This piece joins three rotor arms to two rails at one end of a spraying drone. Datum: aircraft's centre, in the arms' plane; x outward, z up.

- Arm roots, 40 mm square, pass out at (501, 0) and (392, ±225), heading 0 and ±80 degrees, and end 78 mm inside those points. Each has M5 holes 22 and 70 mm inside them, 23 mm either side.
- Rails, 40 mm square: y = ±156; M5 holes at x = 254, 282, 311, y = ±167.
- All rest at z = -20. A 2.5 mm metal plate closes the top at z = 20.
- Circuit board: underside z = -10, screws at x = 281 and 335, y = ±40.5.
- Lower cover: screws at (411, ±136), (281, ±121.5).
- Upper cover: side screws at (459.7, ±96.5), z = -1.
- Cables pass down at (402.5, ±54); 9 mm aerials at (333, ±134).

Each rotor lifts 190 N, at (1,014, 0) and (507, ±878). Wet, outdoors. 2,000 a year.

The side rotors govern: 190 N × 0.685 m to their roots' outer screws is 130 N m. Tray and plate act as one box. With 42.8 mm between the middles of floor and plate, the floor takes about 3.0 kN in tension.

Two thousand a year justifies a mould, and glass-filled nylon carries this load while forming every post in one shot. The floor is 3 mm thick. Ribs 40 mm high, 2.2 mm at the top and 3 mm at the root for draft, tie the posts together. Between them a grid of 2 mm ribs, 6 mm high at 27 mm pitch, stiffens the floor.

Nylon creeps under a tight bolt, so the M5 holes are 8.9 mm, to take pressed-in metal sleeves of 9 mm. Screw posts are cored to keep their walls thin. The grid's cells would hold water, so they have 3 mm drains. The two side pilots lie across the mould's draw and are drilled afterwards.

CAD program (build123d, mm):

```python
"""Hub. A ribbed tray; with its deck it makes a closed box round the roots and the rails' ends"""

import math
from build123d import *

Z = Vector(0, 0, 1)
SIDES = (1, -1)
CUT = Mode.SUBTRACT
DRAFT = 1
SLOPE = math.tan(math.radians(DRAFT))
CORNER_R, RIB_R = 1.2, 0.8  # inside corners of mouldings: between walls, at the roots of ribs
CORE_SLOPE = 0.01
PILOT = {2.9: 2.3, 3.5: 2.8, 4.2: 3.3}
NOSE_FACE = (501, 0)
SIDE_FACE = (392, 225)
SIDE_HEADING = 80
PIVOT_OUT = 32
RAIL = 40
RAIL_BOLT_Y, RAIL_BOLT_X = 167, (254, 282, 311)
FLOOR_T = 3
RIB_T = 2.2
GRID_T = 2
GRID_H = 6
GRID_PITCH = 27
HUB_PLAN = [(248, 126), (237, 180), (274, 180), (361, 224), (417, 214), (424.5, 146), (496.5, 53)]
POST_D, POST_HOLE = 8, 19
POSTS = dict(a=(486, 36), b=(419, 35), c=(411, 136), d=(416, 172), e=(354, 209), f=(343, 148), g=(254, 122), h=(254, 54), j=(459.7, 96.5))
WALL_ENDS = dict(k=(489, 53), m=(290, 183))
HUB_WALLS = ["ab", "ak", "kj", "jc", "bc", "cd", "ef", "em", "gh"]
DECK_POSTS = "acdefg"
GRID_AT, GRID_CELLS = (335, 0), (6, 9)
DROP_HOLE, DROP_D, WEEP_D = (402.5, 54), 20, 3
LIMITER_D = 9
LIMITER_PRESS = 0.1
AERIAL_AT = (333, 134)
AERIAL_D = 9
BOARD_AT = (321.5, 0)
BOARD_Z = -10
BOARD_HOLES = [(x, y) for x in (-40.5, 13.5) for y in (-40.5, 40.5)]
SHELL_WALL = 2.3
SEAM_Z = -30
OUTLINE = dict(t=(243, 66), d=(243, 98), k=(243, 125), c=(228, 186), b=(272, 186), s=(361, 231.5), r=(424, 220.5), e=(429, 148), n=(502, 54))
CANOPY_SCREW_Z = -1
SHANK_BOSS_X = (-54, -102)
SHANK_BOSS_Y = 23


def peg(at, along, d, length, d_end=None):
    plane = Plane(Vector(at), z_dir=along)
    return Solid.make_cone(d / 2, d_end / 2, length, plane) if d_end else Solid.make_cylinder(d / 2, length, plane)


def rod(at, along, d, length, d_end=None, mode=Mode.ADD):
    """A round boss or, with d_end, a cone; at is a point or a list of points."""
    add([peg(spot, along, d, length, d_end) for spot in (at if isinstance(at, list) else [at])], mode=mode)


def bore(at, along, d, depth, d_end=None):
    rod(at, along, d, depth, d_end, CUT)


def pilot(at, along, screw, depth):
    """A cored hole for a thread-forming screw."""
    bore(at, along, PILOT[screw] + depth * CORE_SLOPE, depth, PILOT[screw] - depth * CORE_SLOPE)


def drill(holes):
    if holes:
        add([peg(*hole) for hole in holes], mode=CUT)


def level(spots, z):
    return [(x, y, z) for x, y in spots]


def profile(points, plane=Plane.XY, radius=0):
    if sum(a[0] * b[1] - a[1] * b[0] for a, b in zip(points, points[1:] + points[:1])) < 0:
        points = points[::-1]
    with BuildSketch(plane) as sketch:
        Polygon(*points, align=None)
        if radius:
            fillet(sketch.vertices(), radius)
    return sketch.sketch


def both_sides(half):
    return half + [(x, -y) for x, y in reversed(half)]


def inset(points, by):
    """The corners of a clockwise outline with each side moved inward."""
    corners, moved = [Vector(p) for p in points], []
    for a, b, c in zip(corners[-1:] + corners, corners, corners[1:] + corners[:1]):
        m, n = (b - a).normalized().cross(Z), (c - b).normalized().cross(Z)
        moved.append(tuple(b + (m + n) * (by / (1 + m.dot(n))))[:2])
    return moved


def rib(a, b, z, height, thickness=RIB_T):
    run, root = Vector(b) - Vector(a), thickness / 2 + height * CORE_SLOPE
    plane = Plane((*a, z), x_dir=Z.cross(run), z_dir=run)
    return Solid.extrude(profile([(-root, 0), (root, 0), (thickness / 2, height), (-thickness / 2, height)], plane).face(), run)


def inside_corners(part):
    """The edges along which two faces meet in a hollow corner."""
    normals, hollow = {}, ShapeList()
    for face in part.faces():
        for edge in face.edges():
            normal = face.normal_at(edge @ 0.5)
            if normals.setdefault(edge, normal).cross(normal).dot(edge % 0.5) > 0.25:
                hollow.append(edge)
    return hollow


def upright(edges):
    return [edge for edge in edges if abs((edge % 0.5).Z) > 0.9]


ROOT_SEATS = [Location((*NOSE_FACE, 0)), *(Location((SIDE_FACE[0], s * SIDE_FACE[1], 0), (0, 0, s * SIDE_HEADING)) for s in SIDES)]
CHEEK_NORMAL = Z.cross(Vector(OUTLINE["n"]) - Vector(OUTLINE["e"])).normalized()


def canopy_screws():
    """Where each side screw bears on the canopy, and the way out."""
    post = Vector(*POSTS["j"], CANOPY_SCREW_Z)
    seat = post + CHEEK_NORMAL * ((Vector(OUTLINE["e"]) - post).dot(CHEEK_NORMAL) - (CANOPY_SCREW_Z - SEAM_Z - 3) * SLOPE)
    return [(Vector(seat.X, s * seat.Y, seat.Z), Vector(CHEEK_NORMAL.X, s * CHEEK_NORMAL.Y)) for s in SIDES]


SHELL_SCREWS = [(x, s * y) for x, y in (POSTS["c"], (281, 121.5)) for s in SIDES]


def posts(keys):
    return [(POSTS[key][0], s * POSTS[key][1]) for key in keys for s in SIDES]


ROOT_SCREWS = [tuple((seat * Pos(PIVOT_OUT + x, s * SHANK_BOSS_Y)).position)[:2] for seat in ROOT_SEATS for x in SHANK_BOSS_X for s in SIDES]
RAIL_BOLTS = [(x, s * RAIL_BOLT_Y) for x in RAIL_BOLT_X[::2] for s in SIDES]
FLOOR_BOLTS = both_sides([(RAIL_BOLT_X[1], RAIL_BOLT_Y)])  # these keep the rails on the hub while its deck is off
DROP_HOLES = both_sides([DROP_HOLE])
BOARD_SCREWS = [(BOARD_AT[0] + x, y) for x, y in BOARD_HOLES]


def hub_holes():
    return [(at - way * SHELL_WALL, -way, PILOT[2.9], 8) for at, way in canopy_screws()]


def hub_grid():
    """The ends of the low ribs, which run between the walls."""
    xs, ys = ([middle + (k - cells / 2) * GRID_PITCH for k in range(cells + 1)] for middle, cells in zip(GRID_AT, GRID_CELLS))
    b, c = Vector(POSTS["b"]), Vector(POSTS["c"])
    wall = lambda y: b.X + (c.X - b.X) * max(abs(y) - b.Y, 0) / (c.Y - b.Y)
    return [((xs[0], y), (wall(y), y)) for y in ys] + [((x, ys[0]), (x, ys[-1])) for x in xs[1:-1]] + [both_sides([(xs[-1] - GRID_T, GRID_PITCH / 2)])]


drilled = True

floor = -RAIL / 2
nodes = {key: both_sides([spot]) for key, spot in (POSTS | WALL_ENDS).items()}
with BuildSketch(Plane.XY.offset(floor - FLOOR_T)) as plan:
    add(profile(both_sides(HUB_PLAN), radius=4))
    with Locations(*posts("j")):
        Circle((POST_D + 1) / 2 + RIB_R / 2)
with BuildPart() as hub:
    add([rib(a, b, floor, RAIL) for a, b in [nodes["h"], *(pair for m, n in HUB_WALLS for pair in zip(nodes[m], nodes[n]))]])
    forks = [(x + 3, y + math.copysign(3, POSTS["j"][1] - y)) for x, y in (POSTS["b"], POSTS["c"])]
    fillet([hub.edges().sort_by_distance(spot)[0] for spot in both_sides(forks)], FLOOR_T / 2)
    rod(level([spot for key in "bhkm" for spot in nodes[key]], floor), Z, 4.8, RAIL, 3.8)
    rod(level(posts(DECK_POSTS + "j"), floor), Z, POST_D + 1, RAIL, POST_D)
    rod(level(SHELL_SCREWS[2:], floor), Z, POST_D + 0.4, POST_HOLE - 1, POST_D)
    rod(level(BOARD_SCREWS, floor), Z, 7, BOARD_Z - floor, 6.6)
    add([rib(a, b, floor, GRID_H, GRID_T) for a, b in hub_grid()])
    extrude(profile(inset(both_sides(HUB_PLAN), -POST_D), Plane.XY.offset(floor)), -FLOOR_T)
    fillet(upright(inside_corners(hub.part)), CORNER_R)
    fillet(inside_corners(hub.part).filter_by_position(Axis.Z, floor - 1, floor + 1), RIB_R)
    extrude(plan.sketch, 2 * RAIL, mode=Mode.INTERSECT)
    bore(level(BOARD_SCREWS, BOARD_Z), -Z, PILOT[2.9], 10)
    pilot(level(posts(DECK_POSTS), -floor), -Z, 4.2, POST_HOLE)
    pilot(level(posts("j"), -floor), -Z, 4.2, POST_HOLE - 1)
    pilot(level(SHELL_SCREWS + posts("j"), floor - FLOOR_T), Z, 4.2, POST_HOLE)
    bore(level(posts(DECK_POSTS.replace("c", "")), floor - FLOOR_T), Z, 5.4, RAIL - POST_HOLE + 1, 4.6)
    cells = [Vector(GRID_AT) + cell.position for cell in GridLocations(GRID_PITCH, GRID_PITCH, *GRID_CELLS)]
    weeps = [(at.X, at.Y) for at in cells if (at.X, at.Y) not in DROP_HOLES]  # each cell drains into the lower shell
    for spots, d in ((ROOT_SCREWS + RAIL_BOLTS + FLOOR_BOLTS, LIMITER_D - LIMITER_PRESS), (DROP_HOLES, DROP_D), (both_sides([AERIAL_AT]), AERIAL_D + 0.1), (weeps, WEEP_D)):
        bore(level(spots, floor - FLOOR_T), Z, d, FLOOR_T)
    if drilled:
        drill(hub_holes())

result = hub.part
```
